When the supply fails, a breaker's closing springs are charged with a hand lever, and this part must turn each 80° stroke into 12.8° of the large gear, at up to 10 N m before friction. Counted from the left frame plate's inner face, the gear (75 teeth, module 1.5, profile shift -0.45, axis 65.25 mm away) lies at 13 to 25 mm, the right plate's inner face at 95 mm, and the lever's hub at 104.2 to 127.5 mm, with a 14 mm one-way clutch whose rollers run directly on this part; each plate has a dry bush, 15 mm inside and 17 mm outside, in a 20 mm sleeve flush with its inner face. It serves indoors at -25 to +40 °C, with greased teeth, in 1,500 mechanisms a year.

The stroke fixes the pinion: 75 × 12.8 / 80 = 12 teeth. Pinion and shaft are one piece of 16MnCr5, turned, hobbed and case-hardened, because the clutch's rollers need a hard seat.

Twelve teeth would be undercut without a profile shift of about 0.3. A shift of +0.45 prevents this and balances the gear's, so the centre distance stays 65.25 mm. The root, 15.6 mm across, stands above the 14.96 mm journal, so the hob passes freely at the left. On the right the teeth run 6.5 mm past the gear, and the hob leaves in an arc in the 18 mm body.

The 14 mm clutch seat slips through the right bush, and a short cone before the journal spares the bush's lining. That seat twists at 16 × 10,000 / (π × 14³) = 19 MPa. A 20 mm collar runs against the right sleeve, outside the bush. A circlip groove beyond the hub keeps the lever on.

CAD program (build123d, mm):

```python
"""Lower pinion shaft, along x toward the right. x = 0 lies midway between the plates, 47.5 from the left plate's inner face."""

import math
from build123d import *

def polar(centre, radius, angle):
    return (centre[0] + radius * math.cos(math.radians(angle)), centre[1] + radius * math.sin(math.radians(angle)))


AXIS = (0, 0)
UP, DOWN = (Align.CENTER, Align.CENTER, Align.MIN), (Align.CENTER, Align.CENTER, Align.MAX)
RUN = 0.04  # off a journal
END_PLAY = 0.2
LEAD_IN, EDGE = 0.5, 0.3  # chamfers on a shaft's end, and at a bore's mouth or a plate's edge
CENTRE_HOLE = 4  # across its mouth, 60 degrees
UNDERCUT = (0.2, 1.5)  # depth and width, where the grinding wheel runs out at a shoulder
CIRCLIP = {10: (9.6, 1.8, 3.3), 14: (13.4, 2.1, 3.5), 15: (14.3, 2.2, 3.6)}  # DIN 471: groove, back, lug
CIRCLIP_SLOT = 1.1
CLUTCH = (14, 20, 16)
PINION_BUSH = (15, 17, 8, 0.6)  # wider than the clutches' seats, which pass through it
PLATE_T = 5
INNER = 47.5
OUTER = INNER + PLATE_T
BUSH_FLANGE = (23, 4)
BUSH_END = OUTER + BUSH_FLANGE[1]
MODULE, SHIFT, BACKLASH = 1.5, 0.45, 0.1
HOB_R, HOB_TIP = 24.5, 1  # its radius, and the width at the tips of its teeth
LOWER_Z = 12
CLUTCH_SEAT, PINION_JOURNAL, PINION_SHOULDER = CLUTCH[0], PINION_BUSH[0] - RUN, INNER - END_PLAY
LOWER_D, LOWER_TEETH_END, LOWER_COLLAR = 18, -16, (20, 8)
HANDLE_X = (62, 80)


def side(x=0):
    return Plane.YZ.offset(x)


def centre_holes(shaft):
    ends = shaft.faces().filter_by(Plane.YZ).sort_by(Axis.X)
    with Locations(ends[0], ends[-1]):
        Cone(0, CENTRE_HOLE / 2, CENTRE_HOLE * math.sqrt(3) / 2, align=DOWN, mode=Mode.SUBTRACT)


def groove(d, start, wide):
    with BuildSketch(side(start)) as ring:
        Circle(d / 2 + 3)
        Circle(d / 2, mode=Mode.SUBTRACT)
    extrude(ring.sketch, amount=wide, mode=Mode.SUBTRACT)


def undercut(d, shoulder, way):
    groove(d - 2 * UNDERCUT[0], shoulder, way * UNDERCUT[1])


def stepped(start, *steps, hole=0, lead_in=LEAD_IN):
    """Half the section of a turned piece on the x axis; a step is its diameter and the x at which it ends."""
    corners, x = [(start, hole / 2)], start
    for d, end in steps:
        corners += [(x, d / 2), (end, d / 2)]
        x = end
    with BuildSketch() as section:
        Polygon((x, hole / 2), *dict.fromkeys(corners[::-1]), align=None)
        if lead_in:
            chamfer([section.vertices().group_by(Axis.X)[k].sort_by(Axis.Y)[-1] for k in (0, -1)], lead_in)
        if lead_in and hole:
            chamfer(section.vertices().group_by(Axis.Y)[0], EDGE)
    return section.sketch


def teeth(count, shift, plane):
    """Involute teeth of 20 degrees, with one tooth on the plane's first axis."""
    pitch, pressure = MODULE * count / 2, math.radians(20)
    base, root, tip = pitch * math.cos(pressure), pitch + MODULE * (shift - 1.25), pitch + MODULE * (shift + 1)
    at_base = (math.pi / 2 + 2 * shift * math.tan(pressure) - BACKLASH / MODULE) / count + math.tan(pressure) - pressure
    radii = [max(base, root) + (tip - max(base, root)) * share for share in (0, 0.1, 0.3, 0.6, 1)]
    flank = [(r, math.degrees(at_base - math.tan(math.acos(base / r)) + math.acos(base / r))) for r in radii]
    foot, step = flank[0][1], 360 / count
    with BuildLine() as tooth:
        for way in (-1, 1):
            Spline(*[polar(AXIS, r, way * half) for r, half in flank])
            if root < base:
                Line(polar(AXIS, root, way * foot), polar(AXIS, base, way * foot))
        ThreePointArc(*[polar(AXIS, tip, way * flank[-1][1]) for way in (-1, 0, 1)])
        ThreePointArc(*[polar(AXIS, root, on) for on in (foot, step / 2, step - foot)])
    with BuildSketch(plane) as wheel:
        make_face([edge.rotate(Axis.Z, k * step) for k in range(count) for edge in tooth.edges()])
    return wheel.sketch


def run_out(count, x):
    """The hob leaves the shaft in an arc beyond each gap of a pinion."""
    root, deep = MODULE * (count / 2 + SHIFT - 1.25), 2.5 * MODULE
    tip = HOB_TIP / 2
    wide = tip + deep * math.tan(math.radians(20))
    with BuildSketch(side(x)) as gap:
        Polygon((root, -tip), (root + deep, -wide), (root + deep, wide), (root, tip), align=None)
    with BuildPart(mode=Mode.PRIVATE) as cut:
        revolve(gap.sketch, Axis((x, root + HOB_R, 0), (0, 0, 1)), 35)
    add([Rot(360 * (k + 0.5) / count, 0, 0) * cut.part for k in range(count)], mode=Mode.SUBTRACT)


def journal_lead_in(way):
    """A cone leads from the clutch's seat up to the journal, and spares the lining of the bush."""
    with Locations(Plane((way * BUSH_END, 0, 0), z_dir=(-way, 0, 0))):
        Cone(CLUTCH_SEAT / 2, PINION_JOURNAL / 2, LEAD_IN, align=UP)


steps = (PINION_JOURNAL, LOWER_TEETH_END), (LOWER_D, PINION_SHOULDER - LOWER_COLLAR[1]), (LOWER_COLLAR[0], PINION_SHOULDER), (PINION_JOURNAL, BUSH_END - LEAD_IN), (CLUTCH_SEAT, HANDLE_X[1] + 3.5)
with BuildPart() as shaft:
    revolve(stepped(-BUSH_END - 3, *steps), Axis.X)
    journal_lead_in(1)
    extrude(teeth(LOWER_Z, SHIFT, side(-PINION_SHOULDER)), amount=LOWER_TEETH_END + PINION_SHOULDER)
    run_out(LOWER_Z, LOWER_TEETH_END)
    for way in (-1, 1):
        undercut(PINION_BUSH[0], way * PINION_SHOULDER, way)
    groove(CIRCLIP[CLUTCH_SEAT][0], HANDLE_X[1] + END_PLAY, CIRCLIP_SLOT)
    centre_holes(shaft)

result = shaft.part
```
